- Presses a 15 mm wide guide rail sideways against a shoulder, along its whole length.
- Datum: the rail's free side, and the machined face beside it.
- The rail's base lies 2 mm below that face.
- Groove beside the rail: 7 mm deep, its mouth ending 11 mm from the rail. Its far flank leans 30° from upright, narrowing toward the floor.
- Threads in the groove's floor: M3, 4.2 mm from the rail, 60 mm apart.
- Guide blocks pass 1 mm above the face; nothing may stand proud of it.
- The pieces follow each other every 300 mm.
- Carriage weight, up to 600 N, already acts toward the shoulder.
- 180 needed a year, indoors.

The screws can only pull downward, so the strip's outer flank has the groove's 30° slope. Each bit of downward travel pushes the strip toward the rail. It is 6 mm thick in a 7 mm groove, which leaves 1 mm to draw down.

The strip's top is 10.7 mm wide, 0.3 mm less than the groove's mouth. At the full 11 mm it would wedge with its top just flush. Each 0.1 mm of excess width lifts it 0.17 mm, and an extrusion's usual 0.2 mm would leave it 0.35 mm proud of the face. At 10.7 mm it sits about 0.5 mm below the face and 0.5 mm above the groove's floor, so 0.2 mm more or less on its width neither lifts it proud nor sets it on the floor.

The section is constant, so it is extruded in 6063-T6, sawn to 299.5 mm and drilled. The half millimetre keeps neighbours from touching at 300 mm pitch.

Five 3.4 mm holes match the M3 threads. Their 6 mm counterbores are 3.2 mm deep, so the 3 mm heads lie 0.2 mm under the strip's top and the guide blocks pass over them. That leaves 2.8 mm of metal under each head. The strip bears on the lowest 1.5 mm of the rail's side, within the 2 mm that lie below the face.

The part in CadQuery (millimetres):

```python
"""Wedge strip. Its screws draw it down the groove's slope, and so against the side of the rail."""

import math
import cadquery as cq

CLEARANCE = {3: 3.4}
RAIL_15 = dict(pitch=60)
WEDGE_L = 299.5
WEDGE_W = 11  # the groove's mouth
WEDGE_SLACK = 0.3  # the strip's top is narrower by this, so that it wedges below the face
WEDGE_T = 6
WEDGE_ANGLE = 30
WEDGE_HOLE = 4.2
WEDGE_SINK = 3.2


def wedge_section():
    top = WEDGE_W - WEDGE_SLACK
    return [(0, 0), (0, -WEDGE_T), (top - WEDGE_T * math.tan(math.radians(WEDGE_ANGLE)), -WEDGE_T), (top, 0)]


strip = (
    cq.Workplane("YZ")
    .polyline(wedge_section())
    .close()
    .extrude(WEDGE_L / 2, both=True)
    .copyWorkplane(cq.Workplane("XY", origin=(0, WEDGE_HOLE, 0)))
    .rarray(RAIL_15["pitch"], 1, 5, 1)
    .cboreHole(CLEARANCE[3], 6, WEDGE_SINK)
)

result = strip
```
